- Carries the interchangeable spindle of a viscometer. It hangs from a crank on the measuring shaft and comes out through the bottom of the head.
- Datum: spindle axis and the crank's underside. The crank is aluminium, with a 3 mm hole through an arm 4.5 mm thick.
- The spindle's nut seats 29 mm below the datum. Thread: No. 3-56 UNF, left-hand, male on this part. The nut is threaded 5 mm deep.
- The head's outlet narrows to 6.5 mm and ends 15 mm below the datum. Nothing may rub there.
- For carrying, a cap with a 5.5 mm bore pushes up on the face round the thread. Its pocket for the thread is 3 mm wide and 4.3 mm deep.
- Users hold this part while screwing spindles on, at about 20 N mm. A jammed spindle brings 70 N mm.
- All hanging weight rests on a jewel and adds friction; about 0.3 N is allowed in total.
- Vapour and splashes; wiped with water or ethanol.
- 1,500 a year.

Vapour, wet fingers and a fine thread in constant use call for stainless steel. I turn the coupling from 303, which cuts well, and passivate it.

The body is 5 mm across. That leaves 0.75 mm all round in the outlet and lets the transport cap slip over. Below the outlet 14 mm stands free for the fingers. The piece weighs about 0.62 cm³ × 8 = 5 g, or 0.05 N of the 0.3 N allowed.

- **Threaded end:** 4 mm long, so it stops short of the bottom of the nut's thread and the nut seats on the shoulder. A relief 0.8 mm long ends the thread, so that the nut can reach that face.
- **Weakest section:** the relief, 1.9 mm across. A jam gives 16 × 70 / (π × 1.9³) = 52 MPa in shear, which 303 bears.
- **Upper end:** a peg 4.5 mm long, knurled to 3.05 mm and pressed through the full thickness of the crank's arm. The shoulder below it sets the height.

The part in build123d (millimetres):

```python
"""Coupling. Z is the spindle axis, upwards; z = 0 lies 20 mm above the crank's underside."""

from build123d import *

KNURLED = 0.05
PIVOT_LIFT = 1
JEWEL_D = 3
JEWEL_Z = -10
JEWEL_H = 2.5
JEWEL_FLOOR = 1
JEWEL_CRANK = (JEWEL_Z - JEWEL_H - JEWEL_FLOOR, JEWEL_Z, -2.5, 2.5)  # faces of the two arms, from below
SPINDLE_CRANK = (-20, -15.5, -7.5, JEWEL_CRANK[2] - PIVOT_LIFT)
COUPLING_D, COUPLING_Z, COUPLING_STUD = 5, -49, 4
THREAD_D = 2.5
THREAD_RELIEF = (1.9, 0.8)


def turned(*outline):
    """Revolves an outline of (diameter, z) points into the part being built."""
    revolve(Face(Wire.make_polygon([(d / 2, 0, z) for d, z in outline])), Axis.Z)


end, (shoulder, top), d = COUPLING_Z - COUPLING_STUD, SPINDLE_CRANK[:2], JEWEL_D + KNURLED
core, relief = THREAD_RELIEF[0], COUPLING_Z - THREAD_RELIEF[1]
with BuildPart() as coupling:
    turned((0, end), (core, end), (THREAD_D, end + 0.3), (THREAD_D, relief), (core, relief), (core, COUPLING_Z), (COUPLING_D - 0.6, COUPLING_Z),
           (COUPLING_D, COUPLING_Z + 0.3), (COUPLING_D, shoulder), (d, shoulder), (d, top - 0.4), (d - 0.4, top), (0, top))

result = coupling.part
```
